- Under a robot's sheet-metal tub, this ties the left and right suspension brackets to each other and to the floor.
- Datum: the centre plane, at the floor's underside; y across, z up.
- Floor: 2 mm aluminium, flat to y = ±96. M5 screws come down through it at y = ±80.
- Brackets: 6 mm plates whose inner faces stand at y = ±135. One M6 screw goes into each end, at z = -7.5.
- Connectors beside it leave 13 mm from its centre line.
- Each end takes up to 500 N vertically and 280 N along the robot, in hard turns.
- Splash and stones from below.
- Number needed: 80 a year.

This is a straight tie with threads in it, so I saw it from 15 mm square 6061 bar, 270 mm long, then drill, tap and powder coat it. The bar's middle falls on the brackets' screws, 7.5 mm below the floor, and its top lies flat on the sheet.

The worst section is at the floor screw, 55 mm in from the end. There 500 N gives 27.5 N m, or 67 MPa on what the M5 hole leaves. The 280 N along the robot adds 28 MPa. Together that is about 100 MPa, against a yield near 275.

The M6 threads are 13 mm deep, with 4.5 mm of metal to the nearest faces. The M5 threads are 10 mm deep and blind, so the underside stays closed.

The part in build123d (millimetres):

```python
"""Cross member. The origin is the bar's middle, 7.5 mm below the floor's underside; y across, z up."""

import functools
from build123d import *

WHEELBASE = 380
BRACKET_U = 135
MEMBER_W = 15
MEMBER_SCREW_Y = 80
PITCH = {3: 0.5, 4: 0.7, 5: 0.8, 6: 1, 8: 1.25, 10: 1.5, 12: 1.5, 16: 1.5, 20: 1.5, 22: 1.5}
DOWN = (Align.CENTER, Align.CENTER, Align.MAX)
SIGNS = (-1, 1)


def holes(points, d, depth=None, on=Plane.XY):
    """Holes into the face "on", or right through."""
    with Locations(*[on.location * Pos(*p) for p in points]):
        if depth:
            Cylinder(d / 2, depth, align=DOWN, mode=Mode.SUBTRACT)
        else:
            Cylinder(d / 2, 2 * WHEELBASE, mode=Mode.SUBTRACT)


def tap_drill(size):
    return round(size - PITCH[size] + 0.001, 1)


def drill_depth(size, thread_depth):
    return thread_depth + 2.5 * PITCH[size]


def tapped(points, size, depth, on):
    """Blind tapped holes, with the drilled room under the thread."""
    holes(points, size, depth, on)
    holes(points, tap_drill(size), drill_depth(size, depth), on)


def top(z):
    return Plane.XY.offset(z)


MEMBER_END_THREAD, MEMBER_TOP_THREAD = 13, 10
MEMBER_ENDS = [Plane((0, s * BRACKET_U, 0), z_dir=(0, s, 0)) for s in SIGNS]


@functools.cache
def make_cross_member():
    with BuildPart() as member:
        Box(MEMBER_W, 2 * BRACKET_U, MEMBER_W)
        for end in MEMBER_ENDS:
            tapped([(0, 0)], 6, MEMBER_END_THREAD, end)
        tapped([(0, s * MEMBER_SCREW_Y) for s in SIGNS], 5, MEMBER_TOP_THREAD, top(MEMBER_W / 2))
    return member.part


result = make_cross_member()
```
